This ram joins a jack screw to the emergency castor of a mobile robot. It slides and turns in a fixed square tube that is 42 mm inside; the tube's lower end is the datum.

From above comes an M20 threaded rod with a lock nut 18 high. From below comes the castor's M20 stem, 35 long, whose head is 62 across and must stay at least 5 below the datum. From there the ram travels 24 down, in about ten turns. Above, it has room up to 200, lock nut not counted.

The castor bears 2.7 kN with 24 mm of trail. Allow 0.8 kN sideways at its tread, 106 below the ram's end. Both threads must be tightened hard during assembly. It works near a dusty floor. 300 robots a year, one ram in each.

The ram turns with the screw, so it is round: 41 mm in a 42 mm square, with 0.5 a side. It is almost all turning, drilling and tapping, which suits 11SMnPb30. Zinc protects it near the floor.

At 130 mm long it keeps 101 inside the tube with the castor fully down. Both ends are tapped M20, 40 deep, so the 35 mm stem doesn't bottom. The solid middle has a 10 mm cross hole for a tommy bar, to hold the ram while the threads are tightened. Held by hand at one end, even a bar of 8.8 steel bends at about 60 N·m, too little for a hard M20. So it goes right through, and both its ends bear on blocks within 10 mm of the ram.

The ram is bent most at the tube's mouth, 29 above its end, where the thread hollows it. The moment is 2.7 kN × 24 + 0.8 kN × 135 = 173 N·m. With 6,380 mm³ that is 27 MPa. The cross hole leaves only about 4,000 mm³. Even with the whole moment there, that is 43 MPa, and about twice that at the hole's edges; the steel yields at about 300.

The model, in build123d:

```python
"""Jack ram. z = 0 is its lower end, 5 below the tube's when the castor is up."""

from build123d import *

RAM_D = 41
RAM_L = 130
RAM_THREAD = 40
CONE = None  # in a turned outline: a lead-in from one diameter to the next


def outline(points, plane=Plane.XY):
    """A closed outline; a third number rounds that corner."""
    with BuildSketch(plane) as sketch:
        Polygon(*[p[:2] for p in points], align=None)
        for x, y, radius in (p for p in points if len(p) == 3):
            fillet(sketch.vertices().sort_by_distance((x, y, 0))[0], radius)
    return sketch.sketch


def turned(outside, inside=None, edge=0.5, z=0):
    """Half the section of a turned piece from its (diameter, length) steps, upward from z. Outer corners are chamfered."""
    def side(steps):
        points, height = [], z
        for d, length in steps:
            points += [] if d is CONE else [Vector(d / 2, height), Vector(d / 2, height + length)]
            height += length
        return points
    bore = inside if isinstance(inside, list) else [(inside or 0, sum(length for _, length in outside))]
    corners, points = side(outside) + side(bore)[::-1], []
    for a, p, b in zip(corners[-1:] + corners, corners, corners[1:] + corners[:1]):
        broken = edge and p.X and (p - a).cross(b - p).Z > 0 and min((p - a).length, (b - p).length) > 2.2 * edge
        points += [p + (q - p).normalized() * edge for q in (a, b)] if broken else [p]
    return outline([(p.X, p.Y) for p in points], Plane.XZ)


def holes(d, points, plane=Plane.XY, depth=3000):
    """Drills the piece that is being built, square to the plane and as deep to either side of it."""
    with Locations(*[plane.location * Pos(*p) for p in points]):
        Cylinder(d / 2, 2 * depth, mode=Mode.SUBTRACT)


socket = [(20, RAM_THREAD), (17.5, 5)]
with BuildPart() as part:
    revolve(turned([(RAM_D, RAM_L)], [*socket, (0, RAM_L - 2 * (RAM_THREAD + 5)), *socket[::-1]], 1))
    holes(10, [(0, RAM_L / 2)], Plane.XZ)  # for a tommy bar

result = part.part
```
